We need the board that carries a headboard's padding and joins the panel to its two legs.

Datum: the panel's centre. The covered panel is 1,440 x 600 mm; foam and cover take 7 mm all round and fold over the front edges.
- Legs lie against the back. M6 bolts come through at (±655, -135), (±685, -135) and (±670, -260), into tee nuts whose barrels reach 10.7 mm below the flange.
- Frame behind, fixed by 4 mm countersunk screws: (±190, ±277), (±570, ±277), (±670, 217), (±670, -23), (±205, ±120), (±603, ±120).
- Ten tufting cords of 1.5 mm: x = 0, ±235, ±470 at y = ±95.
- The cover is airtight.

Someone leaning back pushes 300 N at the top edge. The legs' tops are at y = -100. 3,000 a year.

The legs' bolts decide the material. Leaning back turns the panel over the legs' tops: 300 N x 400 mm / 2 is 60 N m a leg. Held by the lowest bolt alone, 160 mm below, that is about 375 N pulling a nut's flange into the board. I choose plywood, whose crossed plies resist splitting round the nuts. At 12 mm thick it contains the 10.7 mm barrels.

The board is 1,426 x 586 mm, leaving 7 mm all round for the padding. It is drilled and cut out on a router in one setting, so the hole groups stay true to each other. The front edges are rounded to 6 mm for the foam to fold over.

The six nut holes are 8 mm. Twenty screw holes are 4.5 mm, countersunk to 8 mm so that no head is felt through the foam. Cords pass through 6 mm holes, and three 10 mm holes along the middle let the air out.

The part in CadQuery (millimetres):

```python
"""Headboard face."""

import cadquery as cq

WIDTH = 1440
POST_X = 670  # centre line of the legs, and of the frame's stiles above them
HEAD_TOP, HEAD_H = 1070, 600
HEAD_Z = HEAD_TOP - HEAD_H / 2
SKIN = 1
FOAM = 6
EASE = 6
PADDING = SKIN + FOAM
COLUMNS = 6
ROWS = 3
SQUARE_W = 235
SQUARE_H = 190
CORD_HOLE = 6
BATTEN_W = 32
HEAD_FACE_T = 12
RIB_X = 205
VENT_D, VENT_PITCH = 10, 410  # breather holes
LEG_W, POCKET_H = 100, 200  # a leg, and its pocket behind the headboard
LEG_L, POCKET_X = HEAD_TOP - HEAD_H + POCKET_H, POST_X - LEG_W / 2
LEG_BOLTS = [(-15, LEG_L - 35), (15, LEG_L - 35), (0, LEG_L - 160)]  # across the leg, above the floor
HEAD_SILL_L = 2 * (POCKET_X - SKIN)
HEAD_STILE_L = HEAD_H - PADDING - POCKET_H - SKIN
BATTEN_PATTERN, UPRIGHT_PATTERN = (4, 380), (2, 240)  # count and pitch of a member's screws
CLEAR = 4.5
SINK = 8
M6_NUT_HOLE = 8
SIDES = (-1, 1)


def row(count, pitch):
    return [(k - (count - 1) / 2) * pitch for k in range(count)]


BATTEN_SCREWS = [(x, 0) for x in row(*BATTEN_PATTERN)]
UPRIGHT_SCREWS = [(0, y) for y in row(*UPRIGHT_PATTERN)]
HEAD_TOP_AT = (0, HEAD_H / 2 - PADDING - BATTEN_W / 2)
HEAD_SILL_AT = (0, PADDING + (BATTEN_W - HEAD_H) / 2)
HEAD_STILES_AT = [(s * POST_X, (HEAD_H - HEAD_STILE_L) / 2 - PADDING) for s in SIDES]
HEAD_RIBS_AT = [(s * x, 0) for s in SIDES for x in (RIB_X, (HEAD_SILL_L - BATTEN_W) / 2)]


def face_screws(battens, uprights):
    members = (battens, BATTEN_SCREWS), (uprights, UPRIGHT_SCREWS)
    return [(x + dx, y + dy) for places, screws in members for x, y in places for dx, dy in screws]


HEAD_FACE_SCREWS = face_screws([HEAD_TOP_AT, HEAD_SILL_AT], HEAD_STILES_AT + HEAD_RIBS_AT)
VENTS = [(x, 0) for x in row(3, VENT_PITCH)]
HEAD_NUTS = [(s * POST_X + x, z - HEAD_Z) for s in SIDES for x, z in LEG_BOLTS]
TUFTS = [(x, y) for x in row(COLUMNS - 1, SQUARE_W) for y in row(ROWS - 1, SQUARE_H)]

result = (
    cq.Workplane("XY")
    .box(WIDTH - 2 * PADDING, HEAD_H - 2 * PADDING, HEAD_FACE_T, centered=(True, True, False))
    .faces(">Z").edges().fillet(EASE)
    .faces(">Z").workplane(origin=(0, 0, HEAD_FACE_T))
    .pushPoints(HEAD_FACE_SCREWS).cskHole(CLEAR, SINK, 90)
    .pushPoints(HEAD_NUTS).hole(M6_NUT_HOLE)
    .pushPoints(TUFTS).hole(CORD_HOLE)
    .pushPoints(VENTS).hole(VENT_D)
)
```
